Twenty times a year we need the lower front skin of an egg-shaped table robot that may bump flower pots at 0.15 m/s. With y backwards from the egg's middle and z up from the table, the egg has half axes of 105 across and 128 along y, centred at z 114; the upper skin ends at z 95 and starts at y -94. Behind is a bulkhead, front face at y -50, with two M3 clearance holes at x ±58, z 56, screwed from the rear. A white ring round the display, 148 mm bore, begins at y -77. Fixed shoulder discs, 84 mm across, are centred on y -32, z 95. The wheels are 60 mm across, from x 67 to 79, with their axle at y -32, z 30. A keel under the robot rises to z 17.5 within x ±6.

A bump at 0.15 m/s carries only 3.3 x 0.15² / 2 = 0.04 J, so this is a skin and not a bumper. I print it in PETG, standing on its front rim, so that the layer lines ring the face.

- The wall is 2.5 mm and follows the given egg. The top edge stops at z 94.6, which leaves a 0.4 mm seam.
- It ends at y -54, where its lowest point is at z 18.8, 1.3 mm above the keel.
- Openings of 88 mm clear the shoulder discs by 2 mm. Arches of 66 mm clear the tyres by 3 mm.
- An inner lip runs from the rim back to y -79 and hides the gap to the white ring.
- Two 9 mm posts reach back to the bulkhead and hold M3 heat-set inserts, so no screw shows from the front.

The part in OpenSCAD (millimetres):

```openscad
// Chin.

$fn = 96;

M3_CLEAR = 3.4;
INSERT_D = 4;
INSERT_L = 4;
EGG_R = 105;
EGG_LONG = 128;
EGG_Z = 114;
WALL = 2.5;
RIM_Y = -94;
CHIN_Y = -54;
SEAM_Z = 95;
SEAM = 0.4;
LIP_R = 72;
LIP_Y = -79;
SHOULDER_HOLE_R = 44;
WELL_PLAY = 3;
BOSS_CIRCLE = 84;
BOSS_D = 9;
CHIN_BOSSES = [-135, 135];
WHEEL_Y = -32;
WHEEL_R = 30;
WHEEL_X = 67;
FRAME_Y = [-50, -46];
LIFT_Y = -32;
LIFT_Z = 95;
EGG_FN = 180;
eps = 0.01;

function egg_radius(y, radius = EGG_R) = radius * sqrt(1 - pow(y / EGG_LONG, 2));

// Sketch coordinates: radius, y
module egg_ellipse(wall) {
    scale([1, (EGG_LONG - wall) / (EGG_R - wall)])
        circle(r = EGG_R - wall, $fn = EGG_FN);
}

// Half the egg's section between two planes, less a wall.
module egg_section(wall, y0, y1) {
    intersection() {
        egg_ellipse(wall);
        translate([0, y0]) square([EGG_R + 1, y1 - y0]);
    }
}

// Turns a section about the egg's axis.
module revolve_egg() {
    translate([0, 0, EGG_Z])
        rotate([-90, 0, 0])
            rotate_extrude($fn = EGG_FN) children();
}

module shell() {
    rim = egg_radius(RIM_Y);
    revolve_egg() {
        difference() {
            egg_section(0, RIM_Y, CHIN_Y);
            egg_ellipse(WALL);
        }
        // the lower lip runs in to the white ring
        polygon([
            [rim - 3.5, RIM_Y],
            [LIP_R, LIP_Y],
            [LIP_R + 2, LIP_Y],
            [rim, RIM_Y + 2],
            [rim - 1, RIM_Y]
        ]);
    }
}

module shoulder_openings() {
    translate([0, LIFT_Y, LIFT_Z])
        rotate([0, 90, 0])
            cylinder(r = SHOULDER_HOLE_R, h = 2 * (EGG_R + 5), center = true, $fn = EGG_FN);
}

module wheel_arches() {
    for (side = [0, 1])
        mirror([side, 0, 0])
            translate([WHEEL_X - WELL_PLAY, WHEEL_Y, WHEEL_R])
                rotate([0, 90, 0])
                    cylinder(r = WHEEL_R + WELL_PLAY, h = EGG_R, $fn = EGG_FN);
}

// Places on the frame's front face, with z to the front.
module at_chin_screws() {
    r = BOSS_CIRCLE - 2;
    for (a = CHIN_BOSSES)
        translate([r * sin(a), FRAME_Y[0], EGG_Z + r * cos(a)])
            rotate([90, 0, 0]) children();
}

// Posts that reach from the front shell back to the frame.
module shell_bosses() {
    intersection() {
        at_chin_screws() cylinder(d = BOSS_D, h = 45 + FRAME_Y[0] - FRAME_Y[1]);
        revolve_egg() egg_section(1, RIM_Y, 0);
    }
}

// Hole for an M3 heat-set insert, with room for the screw's tip.
module insert_hole() {
    translate([0, 0, -eps]) {
        cylinder(d = INSERT_D, h = INSERT_L + eps);
        cylinder(d = M3_CLEAR, h = INSERT_L + 2 + eps);
    }
}

difference() {
    union() {
        difference() {
            shell();
            translate([-EGG_R - 1, RIM_Y - 1, SEAM_Z - SEAM])
                cube([2 * EGG_R + 2, 1 - RIM_Y, 2 * EGG_Z]);
            shoulder_openings();
            wheel_arches();
        }
        shell_bosses();
    }
    at_chin_screws() insert_hole();
}
```
